A small electric cylinder needs a cushion where its ball nut comes home.

- The cushion sits on a flat floor around a turning 20 mm screw, which it must never touch. The floor has a 23 mm hole.
- A rim 30 mm across and 1 mm high surrounds the seat. Above it the room widens to 32 mm.
- The nut's flat flange, 58 mm across, comes down on it. A metal ring stops the flange 4.5 mm above the floor and takes the full 10 kN.
- The cushion must be felt 1 to 2 mm before the metal, and be squeezed by no more than 30 %.
- It lives in grease, up to about 80 °C.
- 300 a year.

Since the metal ring takes the thrust, this piece only softens the last millimetre or two. A plain flat ring does that. I cut it from 6 mm NBR sheet on a steel-rule die, which needs no mould, and NBR stands the grease. It is glued to its seat.

At 6 mm thick it meets the flange 1.5 mm before the stop and is squeezed by a quarter.

The outside is 30 mm, to fill the rim. The hole is 23 mm, level with the hole in the floor and 1.5 mm clear of the screw.

Rubber keeps its volume, so it must have somewhere to go. Its volume is 1,748 mm³. At 4.5 mm height, the seat and the wider room above it hold 1,652 mm³ outside the hole. The rest bulges about 0.3 mm into the hole, well short of the screw.

The model, in FreeCAD:

```python
"""Small rear bumper."""

import FreeCAD as App
import Part
from FreeCAD import Vector

BUMPER_T = 6

inner = 23
outer = 30
length = BUMPER_T

part = Part.makeCylinder(outer / 2, length).cut(Part.makeCylinder(inner / 2, length))

result = part
Part.show(result)
```
